The oil conservator of a transformer is a lying steel drum, 460 mm across with a 3.4 mm wall, and it needs a drain at its lowest line. Your part is welded into the shell there and closed by a standard M20 x 1.5 plug with 14 mm of thread, on a copper ring 26 mm across. The plug has to hang at least 100 mm below the shell, where a spanner and a hose can reach it. A 60.3 mm oil pipe comes down beside it, its axis 64 mm away. The oil stands less than half a metre deep, and the outside is exposed to weather. We build 150 a year.

A pipe with a threaded socket would need a second weld that could leak. One piece of 31.75 mm round S235 bar, sawn 120 mm long, avoids it. With 6 mm let into the shell, 114 mm is left below, and the gap to the oil pipe is 18 mm.

A 14 mm bore runs through. At 120 mm it is more than eight diameters long, so it is drilled from both ends to meet in the middle. The outer end is tapped M20 x 1.5 for 17 mm, enough for the plug's 14, and leaves 5.9 mm of wall round the thread. A 1 mm chamfer leaves a flat 29.7 mm across for the 26 mm sealing ring. The inner end stands about 2.6 mm proud inside the drum, so a thin layer of oil stays behind. I accept that, as the drum is cleaned through its end anyway.

CAD program (build123d, mm):

```python
"""Drum drain boss, drawn upside down: z = 0 is its inner end, in the drum, and +z points down to the plug."""

from math import radians, tan
from build123d import *

FINE = 1.5
DRILL_POINT = 140
EDGE = 0.5
PLUG_D, PLUG_THREAD, PLUG_DRILLED = 20, 17, 21
SUMP_BORE = 14
DRUM_DRAIN_D = 31.75
DRUM_DRAIN_L = 120
UP = (Align.CENTER, Align.CENTER, Align.MIN)
DOWN = (Align.CENTER, Align.CENTER, Align.MAX)


def turned(profile):
    """A solid of revolution about z from (radius, z) corners."""
    with BuildPart() as part:
        with BuildSketch(Plane.XZ):
            Polygon(*profile, align=None)
        revolve(axis=Axis.Z)
    return part.part


def point_length(d, angle=DRILL_POINT):
    return d / 2 / tan(radians(angle / 2))


def drilled(d, depth, angle=DRILL_POINT):
    """A blind hole, down from z = 0."""
    return turned([(0, 0), (0, -depth - point_length(d, angle)), (d / 2, -depth), (d / 2, 0)])


def tapped(d, pitch, thread_l, depth):
    with BuildPart() as part:
        add(drilled(round(d - pitch, 1), depth))
        Cylinder(d / 2, thread_l, align=DOWN)
    return part.part


def boss(outer, inner, length):
    """A round bar with a plain bore, for welding in; its sealing face is the chamfered end, at z = length."""
    with BuildPart() as part:
        Cylinder(outer / 2, length, align=UP)
        chamfer(part.edges().sort_by(Axis.Z)[-1], 2 * EDGE)
        Cylinder(inner / 2, length, align=UP, mode=Mode.SUBTRACT)
    return part.part


with BuildPart() as part:
    add(boss(DRUM_DRAIN_D, SUMP_BORE, DRUM_DRAIN_L))
    with Locations((0, 0, DRUM_DRAIN_L)):
        add(tapped(PLUG_D, FINE, PLUG_THREAD, PLUG_DRILLED), mode=Mode.SUBTRACT)

result = part.part
```
